The right arm of a toy robot, ending in a torch, is closed from two shells; this one faces forward. Origin: elbow; x along the forearm, z forward.

- Joint with the rear shell: z 0 along the forearm. Behind the elbow it climbs to z 11.6 over 12.4 mm, along a line 33 degrees from x toward −y, then stays level.
- Rear shell: screw well at (31, 0) with a 4.8 mm recess 1 mm deep, for a 2.3 x 8 tapping screw whose head bears 3 mm behind the joint; 2.1 mm hole at (13, 6).
- Shoulder wall: 1.85 mm thick and coned by 4 degrees, so that it takes up 2.3 mm along the neck, with a hexagonal hole 14.6 mm over corners. Its axis passes (−9.8, 7.7, 11.6), 2 mm outside the wall, and points 57 degrees from x toward −y. The arm must not turn in it.
- Torch muzzle: neck 22 mm across; behind it a flange 25.6 mm across, x 38.75 to 40.15, with a flat at z 12.05.
- A separate gun sight, x 11.5 to 41.8 and 10.8 mm wide, is cemented on at z 14.3.
- Two torch wires run inside.
- 100,000 a year.

Torch and shoulder are both held by shape when the shells close, so one screw is enough. At the wrist the end wall closes round the muzzle's neck and traps its flange. The underside of the sight's seat lies 0.1 mm from the flange's flat and keeps the torch from turning.

At the top the shell carries half of a hexagonal neck, 14.4 mm over corners, and half of a flange 18 mm across that sits behind the shoulder wall. The seam climbs so that it passes through the middle of this neck.

The shell is ABS, moulded 1.8 mm thick. The forearm swells to about 34 mm across at the seam and draws straight forward. The sight's seat is a flat recess, so the cemented edge lies below the surface.

A boss with a spigot enters the rear shell's recess, and a 2 mm peg near the elbow stops the shells from shifting about the screw.

The model, in CadQuery:

```python
"""Right arm front."""

import math
import cadquery as cq

WALL = 1.8  # shells
DRAFT = 1.0
RIB_DRAFT = 0.75
PILOT_D, PILOT_DEPTH = 1.8, 5.6
BOSS_D, SPIGOT = 4.6, 1
PEG_D, PEG_L = 2, 2  # locating pegs
FLOOR_BACK = 2
FLOOR_T = 2.4
UPPER_R, UPPER_L, UPPER_SLOPE, UPPER_PLAN = 7.5, 17, 43, -38
TENON_PLAN = -57
SEAM_PLAN = -33
TENON_R, TENON_FLANGE_R, TENON_FLANGE_T, TENON_BORE_R = 7.2, 9, 1.5, 4.3  # hexagon neck
FOREARM = [(0, 0.2, 0), (6.9, 0.4, 0), (8.4, 4, 2), (12.6, 5.8, 2), (13.8, 9.3, 0), (15.2, 10, 1), (18.4, 26, 14), (15.4, 42, 0), (0, 42.6, 0)]  # radius, x, blend
WRIST_X = 42
ARM_DISC_X, ARM_DISC_Y, ARM_SCREW_X, ARM_PEG_X = 25.6, 18.7, 31, 13
ARM_DISC = [(0, -0.8, 0), (3.2, -0.8, 0), (3.8, 0, 0), (4.9, 0, 0.5), (5.6, -2.7, 0), (0, -2.7, 0)]
ARM_ARROW = [(16.5, 0), (16.5, 2.4), (23, 3), (30, 2.4), (32.8, 4), (34.2, 1.8), (38, 0)]  # x, half height
ELBOW_RIB, ELBOW_RIB_RISE = (6.6, 11.6, -1.2, 1.2), 0.7  # on the seam: x0, x1, z0, z1
MUZZLE_NECK_R = 11
SIGHT_PLAN = [(11.5, 1.5, 0), (17, 4.6, 1), (33, 5.4, 1), (41.8, 4.6, 0)]  # x, half width, blend
SIGHT_Z = 14.3


def sin(degrees):
    return math.sin(math.radians(degrees))


def cos(degrees):
    return math.cos(math.radians(degrees))


def tan(degrees):
    return math.tan(math.radians(degrees))


BALL_AT = cq.Vector(-cos(UPPER_SLOPE) * cos(UPPER_PLAN), -cos(UPPER_SLOPE) * sin(UPPER_PLAN), sin(UPPER_SLOPE)) * UPPER_L
TENON = cq.Plane(BALL_AT, xDir=(-sin(TENON_PLAN), cos(TENON_PLAN), 0), normal=(cos(TENON_PLAN), sin(TENON_PLAN), 0))  # in the arm
ALONG_X = cq.Plane((0, 0, 0), xDir=(0, 0.6, 0.8), normal=(1, 0, 0))
ARM_DISC_PLANE = cq.Plane((ARM_DISC_X, -ARM_DISC_Y, 0), xDir=(0.6, 0, 0.8), normal=(0, -1, 0))


def upright(at, z=0):
    return cq.Plane((*at, z), xDir=(1, 0, 0), normal=(0, 0, 1))


def rect(a0, a1, b0, b1):
    return [(a0, b0), (a1, b0), (a1, b1), (a0, b1)]


def normals(points):
    pairs = list(zip(points, [*points[1:], points[0]]))
    turn = math.copysign(1, sum(p[0] * q[1] - q[0] * p[1] for p, q in pairs))
    return [cq.Vector(p[1] - q[1], q[0] - p[0], 0).normalized() * turn for p, q in pairs], turn


def inset(points, gaps):
    """The outline moved inward by a gap, or by one for each side."""
    gaps = gaps if isinstance(gaps, list) else [gaps] * len(points)
    inward, turn = normals(points)
    out = []
    for k, (a, b, *blend) in enumerate(points):
        m, n, gap = inward[k - 1], inward[k], (gaps[k - 1] + gaps[k]) / 2
        cross = m.cross(n).z
        move = (m + n) * (gap / (1 + m.dot(n)))
        if abs(cross) > 0.7:
            move = cq.Vector(gaps[k - 1] * n.y - gaps[k] * m.y, gaps[k] * m.x - gaps[k - 1] * n.x, 0) * (1 / cross)
        out.append((a + move.x, b + move.y, *(r and max(r - gap * cross * turn / (1 + m.dot(n)), 0.2) for r in blend)))
    return out


def outline(work, points):
    """A closed outline of (a, b, blend) drawn on a workplane."""
    spots, blends = [cq.Vector(p[0], p[1], 0) for p in points], [p[2] if len(p) > 2 else 0 for p in points]

    def toward(k, j):
        way = spots[j] - spots[k]
        spot = spots[k] + way.normalized() * (blends[k] * min(1, 0.94 * way.Length / max(blends[k] + blends[j], 0.01)))
        return spot.x, spot.y

    work = work.moveTo(*toward(0, -1))
    for k in range(len(points)):
        ahead = (k + 1) % len(points)
        if blends[k]:
            work = work.bezier([(spots[k].x, spots[k].y), toward(k, ahead)], includeCurrent=True)
        work = work.lineTo(*toward(ahead, k))
    return work.close()


def pad(points, root, tip):
    """An outline drawn from root up to tip, widening by the draft."""
    low = outline(cq.Workplane("XY", origin=(0, 0, root)), points).val()
    high = outline(cq.Workplane("XY", origin=(0, 0, tip)), inset(points, -(tip - root) * tan(DRAFT))).val()
    return cq.Workplane(obj=cq.Solid.makeLoft([low, high], True))


def turned(profile, plane, wall=0.0):
    """A profile of (radius, height, blend) revolved about the plane's normal; with a wall, the room inside it."""
    if wall:
        profile = inset(profile, [wall if p[0] or q[0] else 0 for p, q in zip(profile, [*profile[1:], profile[0]])])
        profile = [(r if r > 0.5 else 0, *rest) for r, *rest in profile]
    work = cq.Workplane(cq.Plane(plane.origin, xDir=plane.xDir, normal=plane.yDir * -1))
    return outline(work, profile).revolve(360, (0, 0, 0), (0, 1, 0))


def post(d, plane, root, tip, draft=0):
    """A round pad along the plane's normal."""
    end = d / 2 - abs(tip - root) * tan(draft)
    return turned([(0, root), (d / 2, root), (end, tip), (0, tip)], plane.rotated((0, 0, -37)))


def pilot(at, mouth, depth=PILOT_DEPTH + SPIGOT, d=PILOT_D):
    return turned([(0, -1), (d / 2 + 0.3, -1), (d / 2 + 0.3, 0), (d / 2 + 0.04, 0.3), (d / 2 + 0.04 - depth * tan(RIB_DRAFT), depth), (0, depth)], upright(at, mouth))


def upper_arm(wall=0.0):
    """A round-ended tube from the elbow to the face of the shoulder."""
    r = UPPER_R - wall
    tube = (
        cq.Workplane(cq.Plane((0, 0, 0), xDir=BALL_AT, normal=BALL_AT.cross(cq.Vector(0, 0, 1))))
        .moveTo(-r, 0)
        .threePointArc((-r * cos(45), r * sin(45)), (0, r))
        .lineTo(UPPER_L, r)
        .threePointArc((UPPER_L + r * cos(45), r * sin(45)), (UPPER_L + r, 0))
        .close()
        .revolve(360, (0, 0, 0), (1, 0, 0))
    )
    return tube.cut(post(40, TENON, wall - FLOOR_BACK, -20))


def arm_side():
    """All that lies above the arm's seam, which climbs from the forearm along the upper arm."""
    along = cq.Vector(cos(SEAM_PLAN), sin(SEAM_PLAN), 0)
    seam = [(-80, BALL_AT.z), (BALL_AT.dot(along), BALL_AT.z), (0, 0), (100, 0)]
    plane = cq.Plane((0, 0, 0), xDir=along, normal=(along.y, -along.x, 0))
    return cq.Workplane(plane).polyline([*seam, (100, 60), (-80, 60)]).close().extrude(90, both=True)


sight_plan = [*((x, -half, blend) for x, half, blend in SIGHT_PLAN), *SIGHT_PLAN[::-1]]

back = -FLOOR_BACK - FLOOR_T - 0.25
arm = turned(FOREARM, ALONG_X).union(upper_arm())
arrow = [*((x, -z) for x, z in ARM_ARROW[1:]), *ARM_ARROW[-2:0:-1]]
arm = arm.union(
    cq.Workplane("XZ", origin=(0, -12, 0)).polyline(arrow).close().extrude(10)
    .intersect(turned(FOREARM, ALONG_X, -0.8))
)
arm = arm.union(
    cq.Workplane("XZ", origin=(0, -8, 0)).polyline(rect(*ELBOW_RIB)).close().extrude(14)
    .intersect(turned(FOREARM, ALONG_X, -ELBOW_RIB_RISE))
)
arm = arm.union(turned(ARM_DISC, ARM_DISC_PLANE))
arm = arm.cut(turned([(0, 1), (3.8, 1), *ARM_DISC[2::-1]], ARM_DISC_PLANE))
# held in the shoulder shells
neck = cq.Workplane(TENON).workplane(offset=-FLOOR_BACK + 0.3).polygon(6, 2 * TENON_R).extrude(back + FLOOR_BACK - 0.6)
flange = turned([(0, back + 0.1), (TENON_FLANGE_R, back - 0.05, 0.3), (TENON_FLANGE_R, back - TENON_FLANGE_T + 0.1, 0.3), (0, back - TENON_FLANGE_T - 0.2)], TENON)
arm = arm.union(neck).union(flange)
arm = arm.cut(pad(inset(sight_plan, -0.15), SIGHT_Z, 22)).cut(pad(rect(38, 44, -4.8, 4.8), SIGHT_Z, 22))

room = turned(FOREARM, ALONG_X, WALL).union(upper_arm(WALL)).union(post(8, ALONG_X, 2, 8))
room = room.cut(pad(inset(sight_plan, -WALL), SIGHT_Z - WALL - 0.35, 22))
room = room.union(post(2 * TENON_BORE_R, TENON, 0.5, -FLOOR_BACK - FLOOR_T - 4))
room = room.union(post(2 * (MUZZLE_NECK_R + 0.1), ALONG_X, WRIST_X - 4, WRIST_X + 2))

screw, pin = (ARM_SCREW_X, 0), (ARM_PEG_X, 6)
room = room.cut(post(BOSS_D, upright(screw), -SPIGOT, 30, -RIB_DRAFT))
room = room.cut(post(4.2, upright(pin), -1, 25, -RIB_DRAFT))

shell = arm.intersect(arm_side()).cut(room)
shell = shell.union(post(BOSS_D - 0.1, upright(screw), 1, -SPIGOT))
shell = shell.union(post(PEG_D, upright(pin), 1, -PEG_L, 2))
shell = shell.cut(pilot(screw, -SPIGOT))

result = shell
```
